Design the seat for a UCP210 pillow block on top of a welded, galvanised frame. Two such blocks carry the rocking neck of an outdoor animatronic figure, so 24 seats are needed a year. The block's sole is 206 x 60 mm, with two M16 x 40 bolts 159 mm apart along the rail; foot and washer take up 24 mm of each bolt. Below is a square steel tube, 80 mm wide with a 4 mm wall and corners of 6 mm radius. The shaft's axis lies 57.2 mm above the seat. In a gale it pushes 10 kN along the rail, and weight and drive together press down with 4.5 kN.

The tube's 4 mm wall would give an M16 thread only two turns, so the seat has to bring its own metal. I cut it by laser from 19.05 mm S235 plate and tap both holes. The bolts reach 40 - 24 = 16 mm into it, one full diameter, and stay clear of the tube.

The gale tips the block: 10 kN × 57.2 / 159 = 3.6 kN of pull on one bolt, which is little for M16. At 220 mm the pad is 7 mm longer than the sole at each end and spreads the load along the tube. At 76 mm it stays inside the tube's width, so it can be welded from above. The tube's flat is only 68 mm wide, though: the pad's long edges reach 4 mm over the rounded corners and stand 6 - √(6² - 4²) = 1.5 mm clear of the steel, a gap that the weld has to fill. It is galvanised with the frame, with the threads left open: the weld all round closes off 167 cm² between pad and tube, and the two holes are its only vents. Plugged, they would shut in moisture that can burst the joint in the zinc bath. An M16 tap clears the threads afterwards. The pad's own corners have an 8 mm radius.

The part in FreeCAD (millimetres):

```python
"""Bearing pad."""

import FreeCAD as App
import Part
from FreeCAD import Vector

T19 = 19.05


def oblong(x0, x1, y0, y1):
    return [(x0, y0), (x1, y0), (x1, y1), (x0, y1)]


BLOCK = dict(height=57.2, length=206, width=60, foot=21, bolts=159, boss=57, ring=(50, 62, 51.6), race=(76, 24), set_screws=(30, 150))  # pillow block UCP210
PAD = (76, 220)
outline = oblong(-PAD[0] / 2, PAD[0] / 2, -PAD[1] / 2, PAD[1] / 2)
thickness = T19
holes = [(0, s * BLOCK["bolts"] / 2, 16) for s in (-1, 1)]
corner = 8

points = [Vector(x, y, 0) for x, y in outline]
flat = Part.Face(Part.makePolygon(points + points[:1]))
pad = flat.extrude(Vector(0, 0, thickness))
pad = pad.makeFillet(corner, [e for e in pad.Edges if e.BoundBox.ZLength > thickness / 2])
for x, y, d in holes:
    pad = pad.cut(Part.makeCylinder(d / 2, thickness + 2, Vector(x, y, -1)))

result = pad
Part.show(result)
```
